The moving plate of a small air cylinder needs a soft stop, held in the steel head of a bolt.

- The pocket in the head is 5.6 mm across and 1.7 mm deep. At its floor an undercut widens it to 6.2 mm over a height of 0.9 mm. Its mouth is chamfered by 0.3 mm.
- The flat plate must first touch 1 mm in front of the head.
- At each stroke it takes up to 0.082 J, while the air pushes on with 70 N. Plate and head must never meet.
- It has to stay in the pocket without glue, and go in by hand.
- Life: 10 million strokes, indoors, with traces of grease.
- Quantity: 4,000 a year.

There is only 1 mm in which to stop, so the bumper must be stiff yet elastic. It is moulded in polyurethane of 95 Shore A, which also resists grease and wear.

It is a plug 5.2 mm across and 2.7 mm long, so 1 mm stands out of the pocket. A foot of 6.2 mm diameter and 0.8 mm height snaps into the undercut. The gap of 0.2 mm around the plug gives the rubber room to bulge.

At an estimated 390 N/mm, it gives (70 + √(70² + 2 × 390 × 82))/390 = 0.85 mm if its stiffness stays the same. This is to be tested. There is a second safeguard: the bumper has about 64 mm³ of material and the pocket about 48 mm³. Rubber hardly changes its volume, so the plug cannot be pressed flush. For the same reason it will give less than 0.85 mm: there, the other 16 mm³ would have to spread almost 12 mm wide in the last 0.15 mm. The bumper stiffens before that, and stops the plate with more than the 390 × 0.85 = 330 N of the sum. The test must therefore also show the peak force, and whether the pocket's rim cuts the rubber.

The mould parts at the foot's rim, and both end edges are chamfered by 0.2 mm.

The part in build123d (millimetres):

```python
"""Stop bumper."""

from build123d import *

BREAK = 0.2
PAD_D, PAD_PROUD = 5.2, 1
POCKET_DEPTH = 1.7
FOOT_D = 6.2
FOOT_L = 0.8
UP = (Align.CENTER, Align.CENTER, Align.MIN)
DOWN = (Align.CENTER, Align.CENTER, Align.MAX)

length = PAD_PROUD + POCKET_DEPTH
with BuildPart() as pad:
    Cylinder(PAD_D / 2, length, align=UP)
    with Locations((0, 0, length)):
        Cylinder(FOOT_D / 2, FOOT_L, align=DOWN)
    rims = pad.edges().filter_by(GeomType.CIRCLE).sort_by(Axis.Z)
    chamfer([rims[0], rims[-1]], BREAK)

result = pad.part
```
